Three cups turn a small wind gauge on top of a drone dock, and this part joins them to the spindle. Measured up from the hub's foot, the 3.98 mm spindle ends at 12 mm, and a 5.5 mm spacer round it ends at 4 mm, where the hub rests. A fixed neck 11 mm across, with the bearings inside, reaches up to 3 mm, and rain must not get into it. The cups have 3.9 mm round arms at 18 mm height, 120° apart, whose ends reach 2.5 mm from the axis. At 40 m/s of wind the rotor makes about 3,300 rpm, and each cup pulls outward with some 25 N. 5,000 a year.

Balance and a true bore matter most at 3,300 rpm, so the hub is turned from 6061 bar, with skirt and bore cut in the same chucking. It is 14 mm across and 25 mm tall, with a 15.4 mm rim at the top.

The foot is bored to 12 mm, 4 mm deep. This skirt hangs 3 mm down over the neck with 0.5 mm of air all round, so rain drips off outside and nothing rubs.

Above it a 4.03 mm bore runs to 13 mm and stays closed at the top. The spindle sits 8 mm deep in it, with 0.05 mm for the bonding compound.

Three 4 mm holes are drilled radially at 18 mm, above the bore's end, so they never meet the spindle. Each arm is bonded over 4.5 mm. A pull of 25 N on π × 3.9 × 4.5 = 55 mm² is 0.45 MPa. Paint protects the outside, with the bores masked.

The model, in build123d:

```python
"""Wind hub."""

import math
from build123d import *

MAST_H = 92
HEAD_H = 13
CUP_Z = 124
NECK_D = 11
NECK_H = 4
ADD = Mode.ADD
CUT = Mode.SUBTRACT


def across(x):
    return Plane.YZ.offset(x)


def on(plane, u=0, v=0, n=0):
    return Plane(plane.location * Pos(u, v, n))


def disc(plane, d, depth, at=((0, 0),), taper=0, mode=ADD):
    with BuildPart() as feature:
        base = (Align.CENTER, Align.CENTER, Align.MIN)
        Cone(d / 2, d / 2 - abs(depth) * math.tan(math.radians(taper)), abs(depth), align=base) if taper else Cylinder(d / 2, abs(depth), align=base)
    add([feature.part.moved(plane.location * Pos(u, v) * Rot(180 * (depth < 0), 0, 0)) for u, v in at], mode=mode)


def holes(plane, d, depth, at=((0, 0),), taper=0):
    disc(plane, d, depth, at, taper, CUT)


def outline(points, grow=0):
    """A polygon; a third number at a point rounds that corner."""
    if sum(p[0] * q[1] - q[0] * p[1] for p, q in zip(points, points[1:] + points[:1])) < 0:
        points = points[::-1]
    with BuildSketch() as s:
        Polygon(*[p[:2] for p in points], align=None)
        for u, v, r in (p for p in points if len(p) > 2):
            fillet(s.vertices().sort_by_distance((u, v, 0))[0], r)
        if grow:
            offset(amount=grow, kind=Kind.INTERSECTION)
    return s.sketch


def turned(points, mode=ADD):
    """Revolves a profile of (radius, z) about Z."""
    revolve(outline(points).moved(Plane.XZ.location), Axis.Z, mode=mode)


WIND_HUB, HUB_BORE, HUB_DEPTH, SKIRT_D = [(7, 0), (7, 22), (7.7, 22), (7.7, 24), (6.7, 25)], 4.03, 13, NECK_D + 1
HUB_Z = MAST_H + HEAD_H + 1


def solid_of(profile):
    with BuildPart() as p:
        turned([(0, profile[0][1])] + profile + [(0, profile[-1][1])])
    return p.part


with BuildPart() as p:
    add(solid_of(WIND_HUB))
    holes(Plane.XY, SKIRT_D, NECK_H)
    holes(Plane.XY, HUB_BORE, HUB_DEPTH)
    for k in range(3):
        floor = on(Plane(Rot(0, 0, 120 * k) * across(2).location), 0, CUP_Z - HUB_Z)
        holes(floor, 4, 6)
        holes(floor, 4, -1.1, taper=59)

result = p.part
```
